- Carries the pump, valves, charger and relay board inside the head of a vacuum lifter, so that they can be wired on the bench and fitted as one.
- Datum: centreline x = 0, heights from the underside of the head's floor.
- It enters from the back through an opening 168 mm wide, from height 15 to 395.
- It seats on four welded tabs with M6 threads at (±72, 130) and (±72, 276).
- M4 fixings: pump mounts (±42, 160 and 240); valves (±8 and ±48, 190); charger (±56, 335); battery clamp (±10, 127); earth (40, 280).
- Board pillars, pressed in, 4.2 mm shank: (±66, 306 and 378).
- Equipment of about 3 kg, with pump vibration. Dry, but damp air. 120 a year.

Everything bolts to one plane, so a flat sheet does the job without a bend. It is 160 mm wide and runs from height 18 to 388, which leaves 4 mm each side on the way in. The corners have a 6 mm radius.

At 3 mm the sheet holds four full M4 threads (3 / 0.7), so the equipment screws straight in and nobody has to reach a nut behind it. The tabs are welded and will not sit exactly, so their M6 screws pass 7.5 mm holes with 0.75 mm of play all round.

I take galvanised DX51D, laser-cut, then tapped, and reamed to 4.2 mm for the pillars. The zinc resists damp air and, unlike paint, leaves a conducting face under the earth screw.

CAD program (CadQuery, mm):

```python
"""Chassis."""

import cadquery as cq

SIDES = (-1, 1)
FRAME_T = 6
CHASSIS_W = 160
CHASSIS_LOW = 18
CHASSIS_HIGH = 388
CHASSIS_T = 3
CHASSIS_SCREWS = [(s * 72, h) for h in (130, 276) for s in SIDES]
BATTERY_H = 95
MAT_T = 10
STRAP_SCREW_H = 16
BATTERY_TOP = FRAME_T + MAT_T + BATTERY_H
STRAP_SCREWS = [(s * 10, BATTERY_TOP + STRAP_SCREW_H) for s in SIDES]
PUMP_H = 200
PUMP_FEET = [(i * 42, j * 40) for j in SIDES for i in SIDES]
VALVE_X = 28
VALVE_H = 190
VALVE_EAR = 20
VALVE_SCREWS = [(s * VALVE_X + e * VALVE_EAR, VALVE_H) for s in SIDES for e in SIDES]
CHARGER_H = 335
CHARGER_EAR = 56
EARTH_SCREW = (40, 280)
BOARD_H = 342
BOARD_HOLES = [(i * 66, j * 36) for j in SIDES for i in SIDES]
PILLARS, PILLAR_D = [(x, BOARD_H + h) for x, h in BOARD_HOLES], 4.2
PUMP_MOUNTS = [(x, PUMP_H + h) for x, h in PUMP_FEET]
CHARGER_SCREWS = [(s * CHARGER_EAR, CHARGER_H) for s in SIDES]
CHASSIS_TAPS = PUMP_MOUNTS + VALVE_SCREWS + CHARGER_SCREWS + STRAP_SCREWS + [EARTH_SCREW]

chassis = (
    cq.Workplane("XY")
    .center(0, (CHASSIS_LOW + CHASSIS_HIGH) / 2)
    .rect(CHASSIS_W, CHASSIS_HIGH - CHASSIS_LOW)
    .extrude(CHASSIS_T)
    .edges("|Z")
    .fillet(6)
    .faces(">Z")
    .workplane(origin=(0, 0, 0))
    .pushPoints(CHASSIS_SCREWS)
    .hole(7.5)
    .pushPoints(CHASSIS_TAPS)
    .hole(4)  # M4
    .pushPoints(PILLARS)
    .hole(PILLAR_D)
)

result = chassis
```
